Most cables of a machine's outdoor control box enter from below, through the plate that closes the box's underside. The box is a shell of 3 mm sheet, 300 mm long and 191 mm deep outside with 6 mm outer corners, and the plate is joined to its lower edge; its front is open between two 24 mm lips, and the lid's foam gasket seals on these and on the plate's front edge; two cable bundles up to 45 mm thick pass through rubber grommets made for a 56 mm hole in 3 mm sheet, 64 mm over their flanges, and three single cables that get pulled in use pass through M16 glands with 22 mm nuts. The maker needs 150 a year.

The plate repeats the shell's outline, 300 × 191 mm with 6 mm corners, so the weld runs along a flush edge and can be ground smooth, and across the open front the plate's edge lies level with the lips for the gasket. It is 3 mm S235, as the grommets require, and laser-cut flat with every hole in the same pass.

The two 56 mm holes lie 75 mm to each side of the middle and 118 mm from the back. That parts the bundles and keeps the grommets' flanges 40 mm clear of the end walls.

The strip between them takes the three glands in a row, 63, 105 and 148 mm from the back. At 42 mm pitch their nuts, about 25 mm over the corners, leave some 17 mm between them for a spanner. The holes are 16.5 mm, so the glands slip through and their nuts clamp the sheet.

The model, in build123d:

```python
"""Control box bottom. x and y are the machine's: the plate's middle is at x = 1235 and its back edge at y = 67; its underside is z = 0."""

from build123d import *

SHEET = 3
PLATE = 12
BEND_R = 3
SPINE_IN = 55  # with PLATE, puts the back edge at y = 67
SPINE_Y = SPINE_IN + PLATE
WAY_D = 56
BOX_X = (1085, 1385)
BOX_Z = (828, 1148)
BOX_DEEP = 191
BOX_L = BOX_X[1] - BOX_X[0]
BOX_MID = (sum(BOX_X) / 2, sum(BOX_Z) / 2)
BOX_WAYS, BOX_WAY_Y = (1160, 1310), 185
GLANDS = [(1235, 130), (1235, 215), (1235, 172)]
GLAND_D = 16


def holes(d, *places):
    with Locations(*places):
        Hole(d / 2)


def box_end():
    with BuildPart() as plate:
        with BuildSketch():
            with Locations((BOX_MID[0], SPINE_Y + BOX_DEEP / 2)):
                RectangleRounded(BOX_L, BOX_DEEP, BEND_R + SHEET)
        extrude(amount=SHEET)
    return plate.part


with BuildPart() as plate:
    add(box_end())
    holes(WAY_D, *[(x, BOX_WAY_Y) for x in BOX_WAYS])
    holes(GLAND_D + 0.5, *GLANDS)

result = plate.part
```
